- Keeps a motor's solder joints, which are at mains potential, from the earthed metal above them.
- Datum: motor axis and the flat floor of the metal bracket that faces the joints.
- The floor is flat from 14.3 to 23.9 mm from the axis, with a radius at each side. An opening for leads breaks it on one side.
- Joints: 24 wire ends, 0.4 mm thick, on circles of 16.9 and 20.9 mm radius, ending 0.8 mm below the floor.
- A connector stands in the opening, from 22.9 mm outward.
- The assembled motor is tested at 1,500 V.
- Warm, with vibration; nothing else holds the part up. 3,000 a year.

A gap of 0.8 mm of air is too little to trust when a wire end may stand a little high. A solid layer on the metal side settles it. PET film of 0.25 mm insulates well and leaves 0.55 mm of air above the wires. It is die-cut and glued to the floor, so it can't sag onto the joints.

The ring is 29 mm inside and 45 mm outside. It starts at 14.5 mm radius, just clear of the floor's inner radius, so it lies flat. It ends at 22.5 mm, 0.4 mm short of the connector. It covers the inner wire ends by 2.2 mm and the outer ones by 1.4 mm. A plain ring can lie at any angle, but it must be centred within 0.2 mm to stay off the floor's inner radius and the connector. Nothing on the floor locates it, so it is laid with a round tool that centres in the bracket's bearing bore. Where it crosses the opening it simply spans it.

The part in CadQuery (millimetres):

```python
"""Insulating foil. Lines the earthed rear bracket over the board's solder joints."""

import cadquery as cq

FOIL, FOIL_BORE, FOIL_THICK = 45, 29, 0.25

result = cq.Workplane("XY").circle(FOIL / 2).circle(FOIL_BORE / 2).extrude(FOIL_THICK)
```
